We need the plate on which a SCARA arm stands, on top of a riser.

Datum: the arm's axis at mid-plate, x right, y to the rear.
- Below: two upright legs, 20 mm thick and 200 mm deep, centred on x = ±105. Each has M8 threads in its top edge at y = ±65. A 20 mm web joins them along y = 0; two 6 mm dowels stand 8 mm out of it at (±75, 0).
- Above: the arm's foot, 180 mm square, held by four M8 bolts from above, through 9 mm holes on a 150 mm square. Two 6 mm pins at (±48, -78) locate it and are pressed into your plate.

The arm must come back to the same place after a repair. It loads the plate with about 70 N m of tilt. If it runs into its end stop, it twists the plate with 1,000 N m for an instant. One per station, 100 stations a year.

Repeatable location under a short, hard twist is the task. I mill the plate from 6061, 230 x 200 x 20 mm, so that it ends flush with the legs.

The arm's four M8 threads go right through, which gives up to 20 mm of thread in aluminium. At 106 mm from the axis, 1,000 N m asks about 2.4 kN of grip at each bolt. The bolts have play in the foot's holes, so friction must carry this. What it doesn't hold falls on the two pins, 96 mm apart: with loose bolts that is about 10 kN each, which can bruise their holes. Tightened to 25 N m, a bolt clamps with about 16 kN, which at a friction of 0.15 holds 2.4 kN, with nothing to spare. So the arm's bolts must be class 12.9, tightened to 35 N m on clean, dry faces: about 22 kN of clamping then holds 3.3 kN.

The pins' holes are 5.98 mm and 8.5 mm deep, for a press fit. They are made in the same set-up as the arm's face and threads. Underneath, the web's dowels enter a 6.02 mm hole and a 10 mm long slot, both 10 mm deep: one locates, the other only sets the angle, so small errors in pitch don't jam.

Four M8 screws go down into the legs. Their counterbores are 9 mm deep, which leaves 11 mm of plate under the heads.

CAD program (FreeCAD, mm):

```python
"""Riser top."""

import FreeCAD as App
import Part
from FreeCAD import Vector

RISER_W = 230
RISER_D = 200
RISER_T = 20
LEG_X = (RISER_W - RISER_T) / 2
LEG_BOLT_Y = 65
WEB_DOWELS = [(-75, 0), (75, 0)]
FOOT_BOLTS = 150
FOOT_DOWELS = [(78, -48), (78, 48)]
UP = Vector(0, 0, 1)
DOWN = Vector(0, 0, -1)
CLEARANCE = {3: 3.4, 4: 4.5, 5: 5.5, 6: 6.6, 8: 9}
COUNTERBORE = {3: 6, 4: 8, 5: 10, 6: 11, 8: 14}
DOWEL_TIGHT = 5.98
DOWEL_EASY = 6.02
DOWEL_SLOT = 10
DOWEL_DEPTH = 10


def corners(w, h, centre=(0, 0)):
    return [(centre[0] + i * w / 2, centre[1] + j * h / 2) for i in (-1, 1) for j in (-1, 1)]


def slots(part, points, length, width, z0, z1):
    r = width / 2
    s = (length - width) / 2
    for x, y in points:
        a = Vector(x - s, y - r, z0)
        b = Vector(x + s, y - r, z0)
        c = Vector(x + s, y + r, z0)
        d = Vector(x - s, y + r, z0)
        plan = Part.Wire([
            Part.LineSegment(a, b).toShape(),
            Part.Arc(b, Vector(x + s + r, y, z0), c).toShape(),
            Part.LineSegment(c, d).toShape(),
            Part.Arc(d, Vector(x - s - r, y, z0), a).toShape(),
        ])
        part = part.cut(Part.Face(plan).extrude(Vector(0, 0, z1 - z0)))
    return part


def drilled(part, points, level, d, depth, out=UP):
    """Holes into the face that looks along out and lies at that level."""
    for x, y in points:
        part = part.cut(Part.makeCylinder(d / 2, depth, Vector(x, y, level), out * -1))
    return part


def counterbored(part, points, level, m, depth, head):
    part = drilled(part, points, level, CLEARANCE[m], depth)
    return drilled(part, points, level, COUNTERBORE[m], head)


LEG_HOLES = corners(2 * LEG_X, 2 * LEG_BOLT_Y)

top = Part.makeBox(RISER_W, RISER_D, RISER_T, Vector(-RISER_W / 2, -RISER_D / 2, 0))
top = counterbored(top, LEG_HOLES, RISER_T, 8, RISER_T, 9)
top = drilled(top, corners(FOOT_BOLTS, FOOT_BOLTS), RISER_T, 8, RISER_T)
top = drilled(top, [(y, -x) for x, y in FOOT_DOWELS], RISER_T, DOWEL_TIGHT, 8.5)
top = drilled(top, WEB_DOWELS[:1], 0, DOWEL_EASY, DOWEL_DEPTH, DOWN)
top = slots(top, WEB_DOWELS[1:], DOWEL_SLOT, DOWEL_EASY, 0, DOWEL_DEPTH)

result = top
Part.show(result)
```
